A robot arm stands on a hollow square column between a foot plate and a top plate. This part is one side of that column; all four sides are to be identical.

- The column measures 380 mm square outside.
- The clear height between the two plates is 507 mm.
- A 20 mm gusset stands against the middle of each outer side, over the full height.
- The arm and its load weigh 485 kg. When the drives brake them hardest, they put about 6 kNm of overturning moment on the column.
- Under that moment the four sides alone may let the top tilt by 0.05 mrad at most.
- The column stands in a machine hall with coolant splash, and people brush past its corners.
- 6,000 are needed a year.

Tilt decides the thickness, because stress is only a few megapascals. In S235 plate, 10 mm walls give the column a second moment of area of 3.38 × 10⁸ mm⁴. It then tilts 6 kNm × 507 mm / (210 GPa × I) = 0.043 mrad. With 8 mm walls it would tilt 0.053 mrad, over the limit.

To make all four sides alike, each wall covers the edge of one neighbour and butts against the other. Its width is therefore 380 − 10 = 370 mm, and its height is the full 507 mm. A plain rectangle cut from plate is enough.

One long edge becomes the column's exposed corner. It is ground to a 0.4 mm chamfer, so that it doesn't cut hands and paint holds on it. The other edges stay as cut, since welds or plates cover them. Paint follows after welding.

The model, in FreeCAD:

```python
"""Column wall."""

import FreeCAD as App
import Part
from FreeCAD import Vector

EDGE_BREAK = 0.4
PEDESTAL = 560
PLATE = 25
TOP_THICK = 28
COLUMN = 380
COLUMN_WALL = 10
COLUMN_HIGH = PEDESTAL - PLATE - TOP_THICK

part = Part.makeBox(COLUMN - COLUMN_WALL, COLUMN_HIGH, COLUMN_WALL)
corner = Vector(0, COLUMN_HIGH / 2, 0)
edges = [e for e in part.Edges if e.CenterOfMass.distanceToPoint(corner) < 1e-4]
part = part.makeChamfer(EDGE_BREAK, edges)

result = part
Part.show(result)
```
